Needed: 50,000 a year of a cover that shuts in the 230 V power supply and control board of a cleaning station, with water tanks and hoses above it. Datum: the station's back at y = 0, its middle at x = 0, the ground at z = 0.

- The floor plate has a kerb round the electronics, outside x 68.8 to 173.7 and y −219.7 to −44.3, top at z = 151.5. Plate ribs up to z = 148.5 cross outside it.
- Wires inside reach z = 182; hoses pass above z = 186.5.
- Screw posts for 2.9 screws, tops at z = 153, at (101, −36) and (182, −170).
- Two connectors face the back, standing on the kerb's level: 16 and 34 wide, 22 high, at x = 82 and 134. Their flanges hold a 2 mm wall, to which they are glued.
- A cable grommet 10 wide passes the side toward the middle at y = −112, z = 157.
- Dripping water must stay out; the cover must not feed a fire.

Water from above and mains inside call for a lid that sheds drips beyond the kerb. The cover is a one-piece tub of flame-retardant ABS, 109.5 × 180 mm, with 2 mm walls. Its lower edge at z = 148.6 just clears the plate's ribs and laps 2.9 mm down outside the kerb, with a 0.3 mm gap.

The roof lies at z = 185, its inside at 183. That leaves 1 mm over the wires and 1.5 mm under the hoses. The roof has no holes.

Both screws go through ears outside the walls, so neither opens a path into the box. The ways for the connectors and the grommet are notches open at the bottom, which lets the cover come straight down over parts that are already wired. Their sides lean by 3.5°, so the mould's halves shut off there without slides, and the flanges hide the lean.

The flanges alone would not keep water out. The walls lean in by 1°, so the outer flanges stand off them at the top, by 0.6 mm at the connectors and 0.3 mm at the grommet, and catch what runs down. A 2 mm bead of neutral-cure silicone sealant therefore goes into the grooves between the flanges, across the top and down both sides to the kerb, before the cover comes down. The gap that it has to bridge is widest beside the connectors' feet: 0.1 + 22.1 × tan 3.5° = 1.5 mm. The bead also glues the connectors to the wall.

The sealant is a low-volatile grade for electronics, as the vapour of common silicone fouls relay contacts and the control board carries a relay. Whoever lifts the cover for a repair has to cut the bead and lay a new one.

The part in build123d (millimetres):

```python
"""Mains cover. Shuts in the power supply and the control board; water from the tanks and hoses above runs off it, outside the kerb."""

import math
from build123d import *

DRAFT = 0.6
DEEP_DRAFT = 1
SHUT_OFF = 3.5  # the lean of an opening's sides along which a mould's halves shut on each other
ROOT_R = 1  # in inside corners
CLEAR = 3.3
GLUE = 0.1  # room for an adhesive
CORD_AT = (82, 166)
SHIELD_X, SHIELD_Y, SHIELD_Z, SHIELD_WALL = (66.5, 176), (-222, -42), (148.6, 185), 2  # the box round the power supply and the control board
SHIELD_SCREWS, KERB_TOP = [(101, -36), (182, -170)], 151.5  # it laps over a kerb on the floor plate
MAINS_PORT, HARNESS_PORT = (CORD_AT[0], 8, 22), (134, 17, 22)  # sealed connectors that face the back: x, half width, height
GROMMET_AT = (-112, 157)
SHELF_Z = 153  # seats on the floor plate


def sind(angle):
    return math.sin(math.radians(angle))


def cosd(angle):
    return math.cos(math.radians(angle))


def tand(angle):
    return math.tan(math.radians(angle))


def polar(r, angle, about=(0, 0)):
    return (about[0] + r * cosd(angle), about[1] + r * sind(angle))


def disc(d, at=(0, 0)):
    return Face(Wire.make_circle(d / 2, Plane((*at, 0))))


def discs(d, points):
    return [disc(d, at) for at in points]


def outline(points, r=0):
    """A polygon with round corners; a third number is that corner's own radius."""
    corners, edges = [], []
    for k, point in enumerate(points):
        here, radius = Vector(*point[:2]), point[2] if len(point) > 2 else r
        back, on = ((Vector(*points[i % len(points)][:2]) - here).normalized() for i in (k - 1, k + 1))
        half = back.get_angle(on) / 2
        leg = radius / tand(half)
        corners.append((here + back * leg, here + (back + on).normalized() * radius * (1 / sind(half) - 1), here + on * leg))
    for k, (a, middle, b) in enumerate(corners):
        if (a - b).length > 1e-6:
            edges.append(Edge.make_three_point_arc(a, middle, b))
        if (b - (following := corners[(k + 1) % len(corners)][0])).length > 1e-6:
            edges.append(Edge.make_line(b, following))
    face = Face(Wire(edges))
    return face if face.normal_at().Z > 0 else -face


def oblong(x, y, r=0):
    """A rectangle; x and y are ranges, or half widths about 0."""
    (x0, x1), (y0, y1) = (sorted(v) if isinstance(v, tuple) else (-v, v) for v in (x, y))
    return outline([(x0, y0), (x1, y0), (x1, y1), (x0, y1)], r)


def panel(half, r=0, at=(0, 0), grow=0):
    return oblong((at[0] - half[0] - grow, at[0] + half[0] + grow), (at[1] - half[1] - grow, at[1] + half[1] + grow), r and r + grow)


def link(a, b, ra, rb=None):
    """Two circles and their tangents."""
    rb = rb or ra
    way = math.degrees(math.atan2(b[1] - a[1], b[0] - a[0]))
    side = math.degrees(math.acos((ra - rb) / math.dist(a, b)))
    p = [polar(ra, way + side, a), polar(ra, way + 180, a), polar(ra, way - side, a), polar(rb, way - side, b), polar(rb, way, b), polar(rb, way + side, b)]
    return Face(Wire([Edge.make_three_point_arc(*p[:3]), Edge.make_line(p[2], p[3]), Edge.make_three_point_arc(*p[3:]), Edge.make_line(p[5], p[0])]))


def prism(face, start, end, draft=DRAFT, axis="z"):
    """The sketch, true at start, drawn to end and narrowing by the draft. Along x it is drawn in (y, z), along y in (x, z)."""
    plane, sign = {"z": (Plane.XY, 1), "x": (Plane.YZ, 1), "y": (Plane.XZ, -1)}[axis]
    plane = plane.offset(sign * start)
    way = plane.z_dir * sign * (end - start)
    solid = Solid.extrude(plane.location * face, way)
    if draft:
        sides = [f for f in solid.faces() if abs(f.normal_at().dot(plane.z_dir)) < 0.5]
        solid = solid.draft(sides, Plane(plane.origin, z_dir=way), draft)
    return solid


def prisms(faces, start, end, draft=DRAFT, axis="z"):
    return [prism(face, start, end, draft, axis) for face in (faces if isinstance(faces, list) else [faces])]


def blunt(face, start, end, r, draft=DRAFT, axis="z"):
    """A prism with the edges of its end rounded: the room in a shell, or its outside."""
    solid = prism(face, start, end, draft, axis)
    return solid.fillet(r, solid.faces().sort_by(Axis.Z if axis == "z" else Axis.Y)[-1 if end > start else 0].edges())


def pad(faces, start, end, draft=DRAFT, axis="z"):
    add(prisms(faces, start, end, draft, axis))


def pocket(faces, start, end, draft=DRAFT, axis="z"):
    add(prisms(faces, start, end, draft, axis), mode=Mode.SUBTRACT)


def pierce(faces, start, end, axis="z"):
    pocket(faces, start, end, 0, axis)


def cut_away(*solids):
    add(list(solids), mode=Mode.SUBTRACT)


def shield_outline(inset=0):
    return oblong((SHIELD_X[0] + inset, SHIELD_X[1] - inset), (SHIELD_Y[0] + inset, SHIELD_Y[1] - inset), 6 - inset)


def shield_ears(grow=0):
    rear, side = SHIELD_SCREWS
    return [link(rear, (rear[0], SHIELD_Y[1] - 1), 4.5 + grow), link(side, (SHIELD_X[1] - 1, side[1]), 4.5 + grow)]


def shield_notches(grow=0):
    """For the two connectors and the grommet, whose flanges cover the leaning sides; a bead of sealant between the flanges keeps water out."""
    low = SHIELD_Z[0] - grow
    ports = [prism(panel((half + GLUE, 4), at=(x, SHIELD_Y[1]), grow=grow), KERB_TOP + height + GLUE + grow, low, -SHUT_OFF) for x, half, height in (MAINS_PORT, HARNESS_PORT)]
    return [*ports, prism(panel((4, 5), at=(SHIELD_X[0], GROMMET_AT[0]), grow=grow), GROMMET_AT[1] + 5 + grow, low, -SHUT_OFF)]


low, top = SHIELD_Z
with BuildPart() as cover:
    add(blunt(shield_outline(), low, top, SHIELD_WALL + ROOT_R, DEEP_DRAFT))
    pad(shield_ears(), SHELF_Z, SHELF_Z + 2.5, 0)
    cut_away(blunt(shield_outline(SHIELD_WALL), low, top - SHIELD_WALL, ROOT_R, DEEP_DRAFT))
    cut_away(*shield_notches())
    pierce(discs(CLEAR, SHIELD_SCREWS), SHELF_Z, SHELF_Z + 2.5)

result = cover.part
```
